- Housing of an oil-mist lubricator: leads air from left to right, carries the oil bowl and hangs on the wall.
- Datum: pipe axis at mid-length; x along the flow, z up.
- Ports: G 1 1/2 at x = ±62.5, flat seats 58 mm wide; the inlet takes an 18 mm nipple, the outlet is threaded 22.5 mm deep.
- Wall: M6 screws at x = ±52, z = 34, on brackets that stand 30 mm or more off the wall, as the collar reaches further back than the lugs.
- Bowl adapter: M88 × 2, 14 mm long, shoulder at z = −34, sealed at 90.1 mm.
- Venturi insert: 38 mm bore, x = −14.5 to 17.5, pushed in from the inlet; oil passes round it at x = −8. It clamps the rim of a rubber flap at x = 17.5, and a key 4 mm wide at its foot runs on to x = 20.5.
- Top, z = 30: sight dome M20 × 1 at the centre, with a 6 mm nose that reaches down into the venturi insert; fill plug M12 × 1.5 at x = −10, 28 mm forward.
- Ball-valve nipples M8 × 1, z = −40: oil at x = −8, with a 4 mm ball; bowl air at x = −27, with a 6 mm ball on a spring.
- The bowl must be vented for filling with the main on.
- 25 bar, proof 30 bar; 5 to 50 °C; 3,000 a year.

Filling with the main on means that pipe air and bowl air need separate rooms. The pipe air runs through a walled tube across the head. Pockets before and behind it open to the bowl, and the fill plug leads into the front one. Pipe air reaches the bowl through a 2.5 mm hole above the air valve; it lies 2 mm off centre, so that the ball can't shut it.

The wall lugs are too thick for sound pressure casting, so A356 is cast in a gravity die. Slides from both ports form the tube, and pockets from below lighten the four heavy corners.

The venturi's bore is cast at about 36 mm and turned to 38 mm, up to a shoulder that stops the insert. A groove 0.6 mm deep takes the oil round it to a drilling that leads up to the dome.

The adapter's thread is weakest at its O-ring relief, 85 mm across with some 3.7 mm of wall. At proof, 3.0 × π/4 × 90.1² = 19 kN gives about 20 MPa over 947 mm².

CAD program (build123d, mm):

```python
"""Lubricator head."""

from collections import namedtuple
from math import floor, radians, tan
from build123d import *

UP, DOWN = (Align.CENTER, Align.CENTER, Align.MIN), (Align.CENTER, Align.CENTER, Align.MAX)
FOOT = (Align.CENTER, Align.MIN)
ALONG = Rot(0, 90, 0)
SQUEEZE = 0.2
SERVICE_SQUEEZE = 0.15


class Ring(namedtuple("Ring", "bore cord squeeze", defaults=[SQUEEZE])):
    """An O-ring and the room that it takes."""
    gland = property(lambda s: s.bore + 2 * (1 - s.squeeze) * s.cord)
    width = property(lambda s: 1.5 * s.cord)
    lead = property(lambda s: 0.4 * s.cord)


class Thread(namedtuple("Thread", "d pitch length ring", defaults=[None])):
    """A screwed joint, measured from its shoulder; its O-ring lies in the relief of the male thread."""
    core = property(lambda s: floor(10 * (s.d - s.pitch) + 0.01) / 10)
    relief = property(lambda s: s.ring.width if s.ring else round(1.6 * s.pitch, 1))
    root = property(lambda s: s.ring.bore if s.ring else round(s.d - 1.5 * s.pitch, 1))
    tapped = property(lambda s: s.length + s.pitch / 2)
    depth = property(lambda s: s.length + 2 * s.pitch)


DRAFT, CORE_DRAFT, BLEND = 0.75, 1.25, 2
ARROW_TIP, ARROW_TAILS, ARROW_W, ARROW_H = (5, 0), [(-5, 0), (1.5, 3), (1.5, -3)], 1.5, 0.5  # the way of the air, sunk into the housing's top
PORT = Thread(47.8, 2.309, 18)  # ISO 228 G 1 1/2, the inlet; timed, so that the nipple's shoulder seats with the bowl plumb
PIPE_PORT = PORT._replace(length=21.5)  # the outlet, threaded 22.5 deep for an ISO 1179 stud end
LUBRICATOR_PORTS = (PORT, PIPE_PORT)
HEAD_THREAD = Thread(88, 2, 14, Ring(85, 3, SERVICE_SQUEEZE))
BASE_THREAD = Thread(20, 1, 6.5, Ring(18, 1.5))
FILL_THREAD = Thread(12, 1.5, 12, Ring(10, 1.5))
VALVE_THREAD = Thread(8, 1, 7)
HEAD_L, HEAD_W, HEAD_TOP, HEAD_BOTTOM = 125, 64, 30, -34
BARREL_D, BARREL_EDGE, COLLAR_D, COLLAR_T = 88, 6, 100, 4
LUG_X, LUG_Z, LUG_R, LUG_FOOT, LUG_HOLE, LUG_EDGE = 52, 34, 7.5, 18, 8, 1
LUBRICATOR_ARROW = (0, 31.5)
BELL_D, BELL_TOP, PORT_CORE_D = 78, 24, 43.4
CORNER_POCKET, POCKET_PITCH, POCKET_H = (22, 17), (93, 39), 19
ADAPTER_D = 98
TUBE_W = 52
SIDE_POCKET_L = 46
VENTURI_D = 38
VENTURI_FROM = -14.5
VENTURI_TO = 15
NOSE_D = 6
PICKUP_X = -8
AIR_X = -27
OIL_D = 2.5
OIL_GROOVE_H = 0.6
FLAP_GRIP = 2.5
TONGUE_D = 32
KEY_W = 4
KEY_PLAY = 0.5
VALVE_Z = -40
VALVE_BOSS_D = 14
VALVE_BORE = 2.5
AIR_CHAMBER = 12.7
VALVE_OFFSET = 2
FILL_AT = (-10, -28)
FILL_D = 18


def lean(height, angle=DRAFT):
    return abs(height) * tan(radians(angle))


def turned(*points):
    """A solid about z from its half section (r, z); a third number rounds that corner."""
    with BuildPart() as solid:
        with BuildSketch(Plane.XZ) as half:
            with BuildLine():
                Polyline(*[p[:2] for p in points], close=True)
            make_face()
            for r, z, radius in (p for p in points if len(p) == 3):
                fillet(half.vertices().sort_by_distance((r, z, 0))[0], radius)
        revolve(axis=Axis.Z)
    return solid.part


def cored(outline):
    """The solid between an outline and the axis."""
    return turned((0, outline[0][1]), *outline, (0, outline[-1][1]))


def groove(root, z, width):
    return turned((root / 2, z), (root / 2 + 6, z), (root / 2 + 6, z + width), (root / 2, z + width))


def stud(thread, z=0):
    """The outline of a male thread, from its tip up to a shoulder at z."""
    r, lead = thread.d / 2, 0.7 * thread.pitch
    return [(r - lead, z - thread.length), (r, z - thread.length + 1.2 * thread.pitch), (r, z)]


def relief(thread, z=0):
    return groove(thread.root, z - thread.relief, thread.relief)


def mouth(thread):
    """The outline of the chamfer, and of the O-ring's seat, in front of a female thread."""
    if not thread.ring:
        return [(thread.d / 2 + 0.3, 0), (thread.d / 2, -0.3)]
    r = thread.ring.gland / 2
    return [(r + lean(thread.ring.lead, 30), 0), (r, -thread.ring.lead), (r, -thread.ring.width), (thread.d / 2, -thread.ring.width)]


def socket(thread, depth=None):
    """The room of a female thread below z = 0: tapped through to depth, or blind with a run-out."""
    if depth:
        return cored([*mouth(thread), (thread.d / 2, -depth)])
    return cored([*mouth(thread), (thread.d / 2, -thread.tapped), (thread.core / 2, -thread.tapped), (thread.core / 2, -thread.depth)])


def arch(width, height, radius, length, angle=DRAFT):
    """A bar along x that stands on z = 0, with drafted sides and rounded upper edges."""
    with BuildPart() as bar:
        with BuildSketch(Plane.YZ) as section:
            Trapezoid(width, height, 90 - angle, align=FOOT)
            if radius:
                fillet(section.vertices().group_by(Axis.Y)[-1], radius)
        extrude(amount=length / 2, both=True)
    return bar.part


def duct(width, length):
    """A passage's wall inside a casting: half round below the pipe's axis, drafted up to the roof."""
    rise = HEAD_TOP + width / 2
    return Pos(0, 0, HEAD_TOP) * Rot(180, 0, 0) * arch(width + 2 * lean(HEAD_TOP, CORE_DRAFT), rise, width / 2 - 0.1, length, CORE_DRAFT)


def ends(length):
    """The inlet's and the outlet's face, z pointing out."""
    return [Location((side * length / 2, 0, 0), (0, side * 90, 0)) for side in (-1, 1)]


def port_core(*steps):
    """A slide's core below a port's face: the port, then further (diameter, depth) steps."""
    outline, start = [], 0
    for d, depth in steps:
        outline += [(d / 2, -start), (d / 2 - lean(depth - start, CORE_DRAFT), -depth)]
        start = depth
    return cored(outline)


def arrow():
    with BuildPart() as mark:
        with BuildSketch():
            for tail in ARROW_TAILS:
                SlotArc(Edge.make_line(tail, ARROW_TIP), ARROW_W)
        extrude(amount=-ARROW_H)
    return mark.part


def blended(block, body, above):
    """A block and a round body as one casting, blended where they meet above a height."""
    both = block + body
    return both.fillet(BLEND, [edge for edge in new_edges(block, body, combined=both) if edge.center().Z > above])


def barrel(block):
    """A head's barrel on its collar, blended into the block that carries the ports."""
    collar_top = HEAD_BOTTOM + COLLAR_T
    body = cored([(COLLAR_D / 2, HEAD_BOTTOM), (COLLAR_D / 2 - lean(COLLAR_T, 2), collar_top, 1.5), (BARREL_D / 2, collar_top, 3),
                  (BARREL_D / 2 - lean(HEAD_TOP - collar_top), HEAD_TOP, BARREL_EDGE)])
    return blended(Pos(0, 0, HEAD_BOTTOM) * block, Rot(0, 0, 90) * body, collar_top + 3)


def lug_plates():
    height = LUG_Z + LUG_R - HEAD_BOTTOM
    with BuildPart() as plates:
        with Locations(*[Location((x, 0, HEAD_BOTTOM), (0, 0, 90)) for x in (-LUG_X, LUG_X)]):
            add(arch(LUG_FOOT, height, LUG_R - 0.1, 2 * HEAD_W, CORE_DRAFT))
        add(Pos(0, 0, HEAD_BOTTOM) * arch(HEAD_W, 2 * height, 0, HEAD_L), mode=Mode.INTERSECT)
        fillet([edge for edge in plates.edges() if edge.center().Z > 0 and edge.center().Y ** 2 > 1], LUG_EDGE)
    return plates.part


SPIGOT_END = HEAD_BOTTOM - HEAD_THREAD.length


def bell():
    """The room in a head that opens toward the bowl."""
    return cored([(BELL_D / 2, SPIGOT_END), (BELL_D / 2 - lean(BELL_TOP - SPIGOT_END, CORE_DRAFT), BELL_TOP, 3)])


def corner_pockets():
    """Cored from below in the four heavy corners beside the ports, outside the collar that backs the O-ring."""
    with BuildPart() as pockets:
        with BuildSketch(Plane.XY.offset(HEAD_BOTTOM)):
            with GridLocations(*POCKET_PITCH, 2, 2):
                RectangleRounded(*CORNER_POCKET, 2)
        extrude(amount=POCKET_H, taper=2.5)
        Cylinder(PORT.d / 2 + 3.5, HEAD_L, rotation=(0, 90, 0), mode=Mode.SUBTRACT)
        add(cored([(ADAPTER_D / 2, HEAD_BOTTOM), (ADAPTER_D / 2 + 1, HEAD_BOTTOM + POCKET_H)]), mode=Mode.SUBTRACT)
    return pockets.part


def finished_head(casting, ports):
    """The casting with its ports, adapter thread and wall holes."""
    with BuildPart() as head:
        add(casting)
        add(turned((BELL_D / 2, SPIGOT_END), *stud(HEAD_THREAD, HEAD_BOTTOM), (BELL_D / 2 - lean(HEAD_THREAD.length, CORE_DRAFT), HEAD_BOTTOM)))
        add(relief(HEAD_THREAD, HEAD_BOTTOM), mode=Mode.SUBTRACT)
        add([end * socket(port) for end, port in zip(ends(HEAD_L), ports)], mode=Mode.SUBTRACT)
        with Locations(*[Location((x, 0, LUG_Z), (90, 0, 0)) for x in (-LUG_X, LUG_X)]):
            Hole(LUG_HOLE / 2)
    return head.part


def drilled(d, depth):
    """A hole below z = 0 that ends in the drill's point."""
    return turned((0, 0), (d / 2, 0), (d / 2, -depth), (0, -depth - 0.3 * d))


FLAP_X = VENTURI_TO + FLAP_GRIP  # the shoulder that the flap's rim and the venturi's lip lie on
VALVES = [Location((x, 0, VALVE_Z), (180, 0, 0)) for x in (PICKUP_X, AIR_X)]
VENTURI_SEAT = [(VENTURI_D / 2 + 0.7, VENTURI_FROM), (VENTURI_D / 2, VENTURI_FROM + 1.2), (VENTURI_D / 2, FLAP_X)]
OIL_GROOVE = [(VENTURI_D / 2, PICKUP_X - 2.7), (VENTURI_D / 2 + OIL_GROOVE_H, PICKUP_X - 1.4),  # the oil holes open in it, clear of the O-ring that slides past
              (VENTURI_D / 2 + OIL_GROOVE_H, PICKUP_X + 0.8), (VENTURI_D / 2, PICKUP_X + 1.8)]


def lubricator_cores():
    inlet, outlet = ends(HEAD_L)
    parting = FLAP_X - 1
    with BuildPart() as keyway:  # for the venturi's key
        with BuildSketch(Plane.YZ.offset(parting)):
            with Locations((0, -VENTURI_D / 2)):
                RectangleRounded(KEY_W + KEY_PLAY, KEY_W, 0.5, align=FOOT)
        extrude(amount=HEAD_L / 2 - PIPE_PORT.length - parting, taper=-CORE_DRAFT)
    return [inlet * port_core((PORT_CORE_D, PORT.depth + 1), (VENTURI_D + 3, HEAD_L / 2 + VENTURI_FROM), (VENTURI_D - 2, HEAD_L / 2 + parting)),
            outlet * port_core((PORT_CORE_D, PIPE_PORT.depth + 1), (TONGUE_D + 3.2, HEAD_L / 2 - parting)) + keyway.part]


def lubricator_casting():
    with BuildPart() as room:  # pockets before and behind the air passage
        add(bell())
        add(duct(TUBE_W, HEAD_L), mode=Mode.SUBTRACT)
        with PolarLocations(BELL_D / 2, 2):  # blunts the pockets' ends
            add(Rot(0, 0, 90) * duct(BELL_D - SIDE_POCKET_L, BELL_D), mode=Mode.SUBTRACT)
        with Locations((*FILL_AT, HEAD_TOP - FILL_THREAD.length)):
            Cone(FILL_D / 2 + 1, FILL_D / 2 + 1.6, FILL_THREAD.length, align=UP, mode=Mode.SUBTRACT)
    with BuildPart() as head:
        add([barrel(arch(HEAD_W, HEAD_TOP - HEAD_BOTTOM - 0.5, HEAD_W / 2 - 0.6, HEAD_L)), lug_plates()])
        add([room.part, corner_pockets(), Pos(*LUBRICATOR_ARROW, HEAD_TOP) * arrow()], mode=Mode.SUBTRACT)
        with Locations(*VALVES):
            Cone(VALVE_BOSS_D / 2 + 1, VALVE_BOSS_D / 2, 25, rotation=(0, 0, 90), align=DOWN)
        add(lubricator_cores(), mode=Mode.SUBTRACT)
    return head.part


with BuildPart() as head:
    add(finished_head(lubricator_casting(), LUBRICATOR_PORTS))
    add(ALONG * cored([*VENTURI_SEAT[:2], *OIL_GROOVE, VENTURI_SEAT[2]]), mode=Mode.SUBTRACT)
    with Locations((0, 0, HEAD_TOP)):
        add(socket(BASE_THREAD), mode=Mode.SUBTRACT)
        Hole(NOSE_D / 2, HEAD_TOP)
        with Locations((PICKUP_X, 0)):
            Hole(OIL_D / 2, HEAD_TOP)
        with Locations(FILL_AT):
            add([socket(FILL_THREAD, FILL_THREAD.depth), drilled(FILL_THREAD.core, FILL_THREAD.depth + 3)], mode=Mode.SUBTRACT)
    with Locations(*VALVES):  # the balls' chambers; the hole in the roof lies aside, so that no ball shuts it
        add([socket(VALVE_THREAD), Pos(0, VALVE_OFFSET) * drilled(VALVE_BORE, -VALVE_Z)], mode=Mode.SUBTRACT)
    with Locations(VALVES[1]):
        Cylinder(VALVE_THREAD.core / 2, AIR_CHAMBER, align=DOWN, mode=Mode.SUBTRACT)

result = head.part
```
